- Carries the driven axle of a rubber-track unit, and the hydraulic motor behind it.
- Datum: outer face of a steel ring on the vehicle's frame; outward is positive.
- Ring: 204 mm outside, 138 mm bore, six M10 threads on a 180 mm circle.
- A bracket with a 140 mm opening goes over the housing and shares three of these screws.
- Motor: SAE A flange, spigot 82.55 × 6 mm, two M12 × 40 screws 106.4 mm apart through 18 mm ears, in line with two opposite threads of the ring.
- Axle bearings, 50 × 80 × 16 mm, at 16 to 32 and 120 to 136 mm. Outside them a shaft seal, 80 × 8 mm.
- A turning flange begins at 150 mm.
- Load: 4.1 kN at 182 mm, plus 0.8 kN m from cornering; motor torque 450 N m.
- Mud and water. Eight a year.

Motor, bearings and ring must share one axis, so a single turned piece holds all three. I choose aluminium 6061-T6, anodised against mud. Load and cornering add up to about 1.55 kN m; on a tube of 136 mm outside and 80 mm inside that is only 7 MPa.

A 137.4 mm spigot centres the housing in the ring. The 12 mm flange has six 11 mm holes. Beyond it the body is 136 mm wide, to pass the bracket, and narrows to 100 mm at the outer bearing, where the wall is still 10 mm.

A land of 72 mm bore separates the bearings, and each outer ring seats against it. The load stands still on these rings, so a light press fit serves. The end, at 146 mm, holds the seal and clears the turning flange by 4 mm.

The motor's M12 threads are 28 mm deep; its screws use 22.

The model, in CadQuery:

```python
"""Axle housing."""

import cadquery as cq

RING_D = 204
RING_BORE = 138
RING_PCD = 180
RING_BOLTS = 6
FLANGE_T, SPIGOT_L, HOUSING_L = 12, 6, 146
MOTOR_SPIGOT = 82.55
MOTOR_BOLTS = 106.4
AXLE_BEARING, AXLE_BEARINGS_Z = (50, 80, 16), (16, 120)  # 6010-2RS C3
MOTOR_SCREW_DEPTH = 28
HOUSING_SEAT = AXLE_BEARING[1] - 0.02


def half_section(points):
    """The section of a turned piece through (r, z) or (r, z, chamfer)."""
    spots, corners = [cq.Vector(p[0], p[1]) for p in points], []
    for k, p in enumerate(points):
        near = (spots[k - 1], spots[(k + 1) % len(spots)]) if len(p) == 3 else ()
        corners += [(spots[k] + (n - spots[k]).normalized() * p[2]).toTuple()[:2] for n in near] or [p]
    return cq.Workplane("XZ").polyline(corners).close()


MOTOR_EARS = [(-MOTOR_BOLTS / 2, 0), (MOTOR_BOLTS / 2, 0)]

seat, inner, outer = HOUSING_SEAT / 2, AXLE_BEARINGS_Z[0] + AXLE_BEARING[2], AXLE_BEARINGS_Z[1]
outside = [(RING_BORE / 2 - 0.3, -SPIGOT_L, 1), (RING_BORE / 2 - 0.3, 0), (RING_D / 2, 0, 0.5), (RING_D / 2, FLANGE_T, 1), (68, FLANGE_T), (68, 30), (50, 110), (50, HOUSING_L, 1.5)]
inside = [(seat, HOUSING_L, 1), (seat, outer), (seat - 4, outer), (seat - 4, inner), (seat, inner), (seat, 2), (MOTOR_SPIGOT / 2, 2), (MOTOR_SPIGOT / 2, -SPIGOT_L, 0.5)]

housing = half_section(outside + inside).revolve(360, (0, 0), (0, 1))
ring_holes = cq.Workplane("XY").polarArray(RING_PCD / 2, 0, 360, RING_BOLTS).circle(5.5).extrude(FLANGE_T)
motor_holes = cq.Workplane("XY", origin=(0, 0, -SPIGOT_L)).pushPoints(MOTOR_EARS).circle(6).extrude(MOTOR_SCREW_DEPTH)

result = housing.cut(ring_holes).cut(motor_holes)
```
